900 a year of these, three to a gripper. Each stands on the gripper's disc and holds one M5 screw that sets its height. Datum: the foot, on the screw's axis, x pointing outward.

The screw comes down from above. Its tip sits anywhere from 0 to 15 mm above the foot, and it must hold at both ends. A 4 mm high lock nut, 8 mm across flats, tightens onto your top face. At the lowest setting, that nut and another must fit under a plate 35.5 mm above the foot.

Inward is a round drum, 33 mm radius, centred at x = −55. From below come two M3 screws, at x = −18.5 and −7.5, reaching up to 6.7 mm in. Two 2.5 × 8 mm dowels at x = −13.5, y = ±3 stay in your part and stand 2.5 mm out of the foot. Keep within 7 mm outward of the axis. A knock gives 71 N sideways and 1.1 N·m of bending at your top face.

Height comes from the screw's top position. With the tip 15 mm up, a 20 mm block leaves 5 mm of screw inside, about 4.2 mm of full thread after the chamfers. At the bottom position the two nuts still have 7.5 mm to spare, and the M5 thread runs right through so that the tip can reach the foot.

The block is 11 mm wide, enough to seat the 8 mm nut. Its outer end is round about the screw, and its inner end is hollowed to 33.15 mm radius, 0.15 mm clear of the drum.

Sideways, the foot sees 71 × 20 + 1,100 = 2,500 N·mm. Over a 5 mm lever that is about 500 N, which even one stainless M3 screw can hold. The M3 threads are 8 mm deep, which clears the screws' ends. The dowel holes are reamed to 2.49 mm for a press fit, 5.5 mm deep, and a smaller drilled step stops each pin at the right height.

Milling from 6061-T6 bar takes two clampings: outline and foot holes, then the top and the M5 thread.

The part in FreeCAD (millimetres):

```python
"""Bracket."""

import math
import FreeCAD as App
import Part
from FreeCAD import Vector

SCREW_R = 55  # circle of the height screws
EDGE = 0.5  # chamfer round the foot and the top face
LEAD_IN = 0.3  # chamfer at the mouths of tapped and dowel holes
RING_SCREW_R = 47.5
DRUM_D = 66
BODY_SCREW_R = 36.5
BRACKET_W, BRACKET_H, BRACKET_CORNER = 11, 20, 1
SADDLE_PLAY = 0.15  # hollow end to drum
FOOT_HOLES = [(r - SCREW_R, 0) for r in (BODY_SCREW_R, RING_SCREW_R)]
M3_DEPTH, M3_DRILL_DEPTH = 8, 10
DOWEL_D = 2.5
DOWEL_R = 41.5
DOWEL_PITCH = 6
DOWEL_PRESS_D = 2.49
DOWEL_DEPTH, DOWEL_DRILL_D, DOWEL_DRILL_DEPTH = 5.5, 2.3, 6.5  # the pin stops on the step that the reamer leaves
M3 = 3
M3_PITCH = 0.5
M5 = 5


def drill_point(d):
    """Length of a 118 degree drill point."""
    return d / 2 / math.tan(math.radians(59))


FOOT_DOWEL_HOLES = [(DOWEL_R - SCREW_R, side * DOWEL_PITCH / 2) for side in (-1, 1)]


def at_height(part, z):
    return [e for e in part.Edges if abs(e.CenterOfMass.z - z) < 1e-4]


def bracket_outline():
    """About the height screw, +X outward: a round nose, and a hollow end that follows the drum."""
    w = BRACKET_W / 2
    saddle_r = DRUM_D / 2 + SADDLE_PLAY
    # centre of the upper corner's rounding, and where it meets the hollow
    cy = w - BRACKET_CORNER
    reach = math.sqrt((saddle_r + BRACKET_CORNER) ** 2 - cy ** 2)
    cx = reach - SCREW_R
    k = saddle_r / (saddle_r + BRACKET_CORNER)
    tx, ty = k * reach - SCREW_R, k * cy

    edges = [
        Part.LineSegment(Vector(cx, w, 0), Vector(0, w, 0)),
        Part.Arc(Vector(0, w, 0), Vector(w, 0, 0), Vector(0, -w, 0)),
        Part.LineSegment(Vector(0, -w, 0), Vector(cx, -w, 0)),
        Part.Arc(Vector(cx, -w, 0), Vector(cx - BRACKET_CORNER, -cy, 0), Vector(tx, -ty, 0)),
        Part.Arc(Vector(tx, -ty, 0), Vector(saddle_r - SCREW_R, 0, 0), Vector(tx, ty, 0)),
        Part.Arc(Vector(tx, ty, 0), Vector(cx - BRACKET_CORNER, cy, 0), Vector(cx, w, 0)),
    ]
    return Part.Face(Part.Wire([e.toShape() for e in edges]))


def foot_hole(x, y, d, mouth_d, depth, drill_d, drill_depth):
    """Stepped blind hole up from z = 0, with a 90 degree lead-in and a drill point."""
    profile = Part.makePolygon([
        Vector(0, 0, 0),
        Vector(mouth_d / 2, 0, 0),
        Vector(d / 2, 0, (mouth_d - d) / 2),
        Vector(d / 2, 0, depth),
        Vector(drill_d / 2, 0, depth),
        Vector(drill_d / 2, 0, drill_depth),
        Vector(0, 0, drill_depth + drill_point(drill_d)),
        Vector(0, 0, 0),
    ])
    hole = Part.Face(profile).revolve(Vector(0, 0, 0), Vector(0, 0, 1), 360)
    return hole.translated(Vector(x, y, 0))


bracket = bracket_outline().extrude(Vector(0, 0, BRACKET_H))
bracket = bracket.makeChamfer(EDGE, at_height(bracket, 0) + at_height(bracket, BRACKET_H))

bracket = bracket.cut(Part.makeCylinder(M5 / 2, BRACKET_H))
bracket = bracket.cut(Part.makeCone(M5 / 2, M5 / 2 + LEAD_IN, LEAD_IN, Vector(0, 0, BRACKET_H - LEAD_IN)))

for x, y in FOOT_HOLES:
    bracket = bracket.cut(foot_hole(x, y, M3, M3 + 2 * LEAD_IN, M3_DEPTH, M3 - M3_PITCH, M3_DRILL_DEPTH))

for x, y in FOOT_DOWEL_HOLES:
    bracket = bracket.cut(
        foot_hole(x, y, DOWEL_PRESS_D, DOWEL_D + 2 * LEAD_IN, DOWEL_DEPTH, DOWEL_DRILL_D, DOWEL_DRILL_DEPTH)
    )

result = bracket
Part.show(result)
```
